A carriage is screwed to linear guide blocks, and its load also pushes it sideways across the rail. Something on the carriage must pass that push to the blocks' edges, so that their screws are spared.

Datum: the rail's middle, at its foot, half way between two blocks.
- Blocks 190 apart along the rail; each has a steel flange 81 long and 100 wide, from 30 to 48 high
- The carriage's plate lies at height 50
- The carriage is bedded to the blocks in cast resin, 2 mm thick
- Sideways push on each pair: up to 15 kN, always the same way
- Yearly need: 160

The push never reverses, so one bar on one side of the blocks is enough. It is welded to the carriage's plate and faces both blocks at once.

It is a sawn length of mild steel flat, 280 x 16 x 12. The two flanges span 271 together, so 280 covers them. Its face stands 52 from the rail's middle. That leaves the same 2 mm gap as above the blocks, and the resin fills both in one pour. The bar therefore needs no machining and no exact place.

From the plate it reaches 12 down, which overlaps 10 of the flange's height. Over two flanges that makes 10 x 162 mm, and 15 kN presses the resin with 9 MPa.

The model, in build123d:

```python
"""Block shoulder. Backs a pair of guide blocks, so that their screws carry no shear. Origin: on the blocks' rail, half way between them."""

from collections import namedtuple
from build123d import *

def grid(us, vs):
    return [(u, v) for u in us for v in vs]


def both(half):
    return (-half, half)


Guide = namedtuple("Guide", "rail_w rail_h screw sunk block_w body_w block_l height gap flange holes hole_d")
GUIDE_35 = Guide(34, 29, 8, 12, 100, 68, 112, 48, 7.5, 18, grid(both(31), both(41)), 10)  # ISO 12090 size 35
BED = 2
BLOCK_SHOULDER = (280, 16, 12)


def block(xs, ys, zs, mode=Mode.ADD):
    with Locations(tuple(sum(span) / 2 for span in (xs, ys, zs))):
        Box(*(abs(span[1] - span[0]) for span in (xs, ys, zs)), mode=mode)


(length, width, height), side, top = BLOCK_SHOULDER, GUIDE_35.block_w / 2 + BED, GUIDE_35.height + BED
with BuildPart() as shoulder:
    block(both(length / 2), (side, side + width), (top - height, top))

result = shoulder.part
```
